- Centres a gripper on a robot's tool flange.
- Datum: the joint face between the two.
- Flange, above: bore Ø80, 8 mm deep.
- Gripper plate, below: flat, 12 mm thick, with a Ø70 through bore.
- Under the plate, a vacuum rail 40 mm wide runs across the middle of that bore. It is screwed on from above.
- Six M10 screws and a dowel carry load and torque; this part only places the gripper while they are tightened.
- A grease plug in the flange's middle must stay within reach of a key from below.
- It may not keep the two faces apart or fall out while the gripper hangs on the robot.
- 300 a year, indoors.

The gripper plate is flat and has no spigot of its own, and the two bores differ. A loose stepped ring bridges them: Ø79.96 above the joint and Ø69.96 below it, each a sliding fit that goes in by hand.

Its step rests on the plate, and the flange closes over it, so it is trapped without a screw. The upper part is 7.8 mm high in a bore of 8. That 0.2 mm makes sure that the plate meets the flange and not the ring. The lower part is 10 mm long and stays inside the plate.

A Ø60 bore leaves the way to the grease plug open, and walls of 5 and 10 mm. The ring is then no hindrance to a key, but the rail is: it covers the plug, and must be taken off the plate before a key can reach in from below.

With no load to carry, aluminium will do. Both spigots are turned in one chucking, because any offset between them would go straight into the gripper's position. It is then anodised.

The part in CadQuery (millimetres):

```python
"""Centring ring."""

import cadquery as cq

LEAD_IN = 0.8
SLIP = 0.02
TOOL_BORE = 80
TOOL_BORE_DEPTH = 8
GRIPPER_BORE = 70

big, small = TOOL_BORE - 2 * SLIP, GRIPPER_BORE - 2 * SLIP

spigot = (
    cq.Workplane("XY")
    .circle(small / 2)
    .extrude(-10)
    .faces("<Z")
    .edges()
    .chamfer(LEAD_IN)
)

ring = (
    cq.Workplane("XY")
    .circle(big / 2)
    .extrude(TOOL_BORE_DEPTH - 0.2)
    .edges("%CIRCLE")
    .chamfer(LEAD_IN)
    .union(spigot)
    .faces(">Z")
    .workplane(centerOption="CenterOfBoundBox")
    .hole(60)
)

# Both ends of the bore
ring = ring.edges(cq.selectors.RadiusNthSelector(0)).chamfer(LEAD_IN)

result = ring
```
